Seal between a square vacuum chamber and its glass door pane. Depth counts forwards from the chamber's rim.

- Rim: 6 mm wall, ground flat, 300 mm square inside, corner radii 12 inside and 18 outside.
- Pane: flat glass, 350 mm square, stopping 7.5 mm in front of the rim. Springs press it with 80 N in all; vacuum then adds about 9.5 kN. It may move 3.5 mm closer.
- It can arrive slightly out of parallel.
- A cabinet frame surrounds the rim, its face 0.8 mm in front of it, with a 324 mm square opening, corner radii 24. The 6 mm gap must be closed.
- Pane retainers, 28 mm across, are centred 172 mm sideways and 172 mm up or down from the middle.
- Shelves 284 mm wide slide out over the bottom edge.
- Rim up to about 200 °C; below 1 mbar inside; isopropanol.
- Comes off by hand, without tools or grease.
- 400 a year.

Two very different forces have to seal: 80 N at first, then 9.5 kN. So the section has a thin lip, 1.5 mm proud of the face, which the springs can fold, and a thick cushion with an 8 mm wide flat that carries the vacuum load. That is 9500 / (4 × 306 × 8) ≈ 1 MPa.

Silicone stands the 200 °C rim. The ring is compression moulded in one piece, because joints in a cut strip would lie in the seal.

A groove 5 mm wide and 8 mm deep grips the 6 mm rim, so the gasket pushes on and pulls off dry. The outer side carries a skirt that covers the 6 mm gap and laps the frame by 3 mm.

The inner leg tapers from 3.5 mm at the rim to 1 mm at its end inside the chamber, and about 293 mm stays open for the shelves. It is their ramp, but it starts with a blunt 1 mm step: the square front edge of a shelf on the chamber floor would catch there and could push the gasket off the rim. A thinner end would still stop a square edge. So the shelves' designer is asked to bevel their 2 mm thick feet underneath, 1.5 mm high over a length of 5 mm. The front edge then passes 0.5 mm above the step, and the bevel rides up the ramp at nearly the same slope, about 17°. Both ends of the feet need it, as a shelf may be put in turned round.

The model, in build123d:

```python
"""Gasket."""

from build123d import *

T = 1.2
FRAME_PLAY = 6
BORE = 300
WALL = 6
WALL_R = 12
RIM_Y = 2
HALF = BORE / 2 + WALL
PANE_Y = -5.5
GASKET_LEG, GASKET_GRIP, GASKET_PINCH, LIP_OUT, LIP_UP = 3, 8, 1, 3.7, 1.5

middle, face, w, groove = HALF - WALL / 2, RIM_Y - PANE_Y, WALL / 2 + GASKET_LEG, (WALL - GASKET_PINCH) / 2
frame, skirt = RIM_Y - T, w + FRAME_PLAY  # a skirt shuts the gap in the front frame; the inner leg is a ramp for the shelves
with BuildPart() as gasket:
    with BuildSketch(mode=Mode.PRIVATE) as rim:
        RectangleRounded(2 * middle, 2 * middle, WALL_R + WALL / 2)
    with BuildSketch(Plane.XZ), Locations((middle, 0)):
        Polygon((groove, 0), (groove, -GASKET_GRIP), (w, -GASKET_GRIP), (w, frame), (skirt, frame), (skirt, frame + 0.8), (w, frame + 1.5),
                (w, face - 3.2), (w + LIP_OUT + 0.6, face + LIP_UP - 0.5), (w + LIP_OUT, face + LIP_UP), (w, face - 1.5), (w - 2, face),
                (2 - w, face), (-w, face - 2), (-w, 0), (-groove - 1, -GASKET_GRIP), (-groove, -GASKET_GRIP), (-groove, 0), align=None)
    sweep(path=rim.wire())

result = gasket.part
```
